In a 50 mm pipe camera the front half rotates endlessly on a spindle. You design the fixed piece that closes the barrel's front and holds that spindle's bearings and seal. Datum: the barrel's front end face, forward positive.

The barrel is 50 mm outside, with a 47 mm seal bore to −6 and M46 × 1 from −6 to −13. Two 12 × 24 × 6 bearings with a 10 mm spacer fill −13 to +9. A plate behind them is clamped by three M2.5 standoffs on a 15.5 mm radius. The spindle's 13.96 mm seal land runs from about +10 to its flange at +15. The turning fork's rear face is at +8, with a 29.2 mm recess round the flange.

Loads at the nose, 87 mm ahead of the front bearing's centre: 200 N along, 100 N across. It works in gritty water 10 m deep. Yearly need: 600.

Bearings and seal must share one axis, so seat, seal bore and threaded plug are turned in one chucking. I use 6061, hard-anodised against grit.

The bearing seat is 24.01 mm, a sliding fit: a press would bind such thin rings. A shoulder stops them in front and the clamped plate behind. A push of 200 N on the nose ends at that plate, 67 N on each standoff, which is little for an M2.5 thread. Sideways, 100 N becomes 100 × 103 / 16 = 644 N at the front bearing, or 4.5 MPa on its seat.

A 28 mm snout reaches into the fork's recess with 0.6 mm all round, so grit has to turn three corners before it meets the seal. The seal's groove is 16.5 mm across and squeezes a 1.5 mm cord by 15 % on the land.

The plug has its own O-ring groove ahead of the thread. The front shoulder is rounded at 4 mm, so pipe joints don't catch it.

The model, in build123d:

```python
"""Pan housing. z points forward from the camera's tilt axis; the barrel's front end face, the brief's datum, is at z = -72."""

import math
from build123d import *

def sin(degrees):
    return math.sin(math.radians(degrees))


def cos(degrees):
    return math.cos(math.radians(degrees))


def polar(radius, degrees):
    return radius * cos(degrees), radius * sin(degrees)


LEAD_IN = 0.4
BEARING_FIT = 0.01  # the outer rings slide into an H7 seat
HEAD_D = 50
FORK_BACK = -64
SEAL_BORE, SEAL_GROOVE, GROOVE_W = 14.1, 16.5, 2.15
PAN_BEARING, BEARING_Z, BEARING_SPACER = (12, 24, 6), -63, (21, 23.95, 10)
NOSE_BACK = BEARING_Z - 2 * PAN_BEARING[2] - BEARING_SPACER[2]
NOSE_FRONT = FORK_BACK - 0.6
BARREL_FRONT = -72
SNOUT_D, SNOUT_Z, SNOUT_SEAL = 28, -57.6, -61  # the housing reaches into the fork
BARREL_THREAD = 46
NOSE_SHOULDER = (HEAD_D, BARREL_FRONT + 2)
SHOULDER_R = 4
PLUG_LAND, PLUG_RELIEF, PLUG_L, PLUG_GROOVE, PLUG_SEAL = 4.5, 6.5, 11.5, 44.6, 1.2


def barrel_plug(z, way):
    """The spigot that screws into the barrel, from its shoulder at z: its outline and its two grooves."""
    outline = [(46.9, 0), (46.9, PLUG_LAND), (BARREL_THREAD, PLUG_LAND), (BARREL_THREAD, PLUG_L - 0.7), (BARREL_THREAD - 1.4, PLUG_L)]
    spans = [(PLUG_SEAL, PLUG_SEAL + GROOVE_W), (PLUG_LAND, PLUG_RELIEF)]
    return [(d, z + way * h) for d, h in outline][::way], [(PLUG_GROOVE, *sorted((z + way * a, z + way * b))) for a, b in spans]


NOSE_PLUG, NOSE_GROOVES = barrel_plug(BARREL_FRONT, -1)
NOSE_OUT = [(42, NOSE_BACK), (42, BARREL_FRONT - PLUG_L), *NOSE_PLUG, (HEAD_D, BARREL_FRONT), NOSE_SHOULDER, (39, NOSE_FRONT),
            (SNOUT_D, NOSE_FRONT), (SNOUT_D, SNOUT_Z - LEAD_IN), (SNOUT_D - 0.8, SNOUT_Z)]
PAN_SEAT = PAN_BEARING[1] + BEARING_FIT  # a press would bind such thin rings; the retainer clamps them against the shoulder
NOSE_IN = [(PAN_BEARING[1] + 0.6, NOSE_BACK), (PAN_SEAT, NOSE_BACK + 0.3), (PAN_SEAT, BEARING_Z), (BEARING_SPACER[0], BEARING_Z), (BEARING_SPACER[0], BEARING_Z + 0.5),
           (SEAL_BORE, BEARING_Z + 0.5), (SEAL_BORE, SNOUT_Z)]
NOSE_RECESSES = [(SEAL_GROOVE, SNOUT_SEAL, SNOUT_SEAL + GROOVE_W)]
PILLAR_TAP = 6
PILLARS = [polar(15.5, a) for a in (60, 180, 300)]
UP = (Align.CENTER, Align.CENTER, Align.MIN)
CUT = Mode.SUBTRACT


def half_section(outside, inside=0, grooves=(), recesses=()):
    """The section of a turned piece in the XZ plane. inside is an outline or the diameter of a plain bore."""
    if not isinstance(inside, list):
        inside = [(inside, outside[0][1]), (inside, outside[-1][1])]
    with BuildSketch(Plane.XZ) as section:
        Polygon(*[(d / 2, z) for d, z in outside + inside[::-1]], align=None)
        for d, z0, z1 in grooves:
            with Locations((d / 2, z0)):
                Rectangle(d, z1 - z0, align=Align.MIN, mode=CUT)
        for d, z0, z1 in recesses:
            with Locations((0, z0)):
                Rectangle(d / 2, z1 - z0, align=Align.MIN, mode=CUT)
    return section.sketch


def turned_edge(piece, d, z):
    return piece.edges().filter_by(GeomType.CIRCLE).sort_by(lambda edge: math.dist((2 * edge.radius, edge.arc_center.Z), (d, z)))[0]


with BuildPart() as housing:
    revolve(half_section(NOSE_OUT, NOSE_IN, NOSE_GROOVES, NOSE_RECESSES), Axis.Z)
    fillet(turned_edge(housing, *NOSE_SHOULDER), SHOULDER_R)
    with Locations(*[(x, y, NOSE_BACK) for x, y in PILLARS]):
        Cylinder(2.5 / 2, PILLAR_TAP, align=UP, mode=CUT)

result = housing.part
```
